In a blender's slide gate, a steel blade slides between two polyethylene liners, and this peg keeps both liners from being dragged along with it; 30 are needed a year. Measured down from the trough's outer face, the upper liner lies at 4.1 to 9.1 mm, the blade's level at 9.1 to 14.1 mm, the lower liner at 14.1 to 19.1 mm and the pan that carries the peg at 19.1 to 22.1 mm; the whole stack moves up 1 mm when shims are removed. The peg stands 20 mm beyond the shut blade's end, where nothing else supports the upper liner, and if the blade seizes to one liner the air cylinder loads the peg with its full 1,178 N.

The soft liners decide the diameters, not the steel. If the whole 1,178 N falls on the upper liner, the 16 mm tip presses on it with 1,178 / (16 × 5) = 14.7 MPa. Polyethylene of this kind yields at about 20 MPa, and a 10 mm tip would press with 23.6 MPa. The lower liner sits on the 25 mm body and sees 9.4 MPa.

The step between the two diameters is a shoulder at the blade's upper face. The upper liner's end lies on it and stays level where the blade is missing.

The body is 13 mm long, from that shoulder to the pan's outer face. The tip is 7 mm long: it passes through the 5 mm liner and stands out 2 mm. It ends 2.1 mm from the trough, and 1.1 mm from it with the shims out. A 1 mm chamfer leads the liner on.

It is turned from 25 mm stainless bar.

The part in FreeCAD (millimetres):

```python
"""Liner peg. It stands in the pan and holds both liners against the blade's drag; the upper liner's end lies on its shoulder.

The origin is in the middle of the shoulder, 9.1 mm below the trough's outer face; z points down, toward the pan."""

import FreeCAD as App
import Part
from FreeCAD import Vector
import math

SHEET = 3  # the pan's thickness
TROUGH_R = 533.5
WALL = 6
SHELL_R = TROUGH_R + WALL
EDGE = 1
LINER_T = 5
BLADE_T = 5
PEG_D = 25
PEG_TIP_D = 16
PEG_TIP_L = 7
RAIL_W = 25
RAIL_T = 18
GATE_SHIM_T = 1  # changed at assembly to set the seal's squeeze, and taken out as the liners wear
PAN_R = math.hypot(SHELL_R + RAIL_T + GATE_SHIM_T, RAIL_W / 2)  # it bears on the shims' edges
BLADE_R = PAN_R - LINER_T - BLADE_T

peg = Part.makeCylinder(PEG_D / 2, PAN_R + SHEET - BLADE_R)
tip = Part.makeCylinder(PEG_TIP_D / 2, PEG_TIP_L, Vector(0, 0, -PEG_TIP_L))
tip = tip.makeChamfer(EDGE, [e for e in tip.Edges if e.BoundBox.ZMax < -PEG_TIP_L + 0.01])

result = peg.fuse(tip).removeSplitter()
Part.show(result)
```
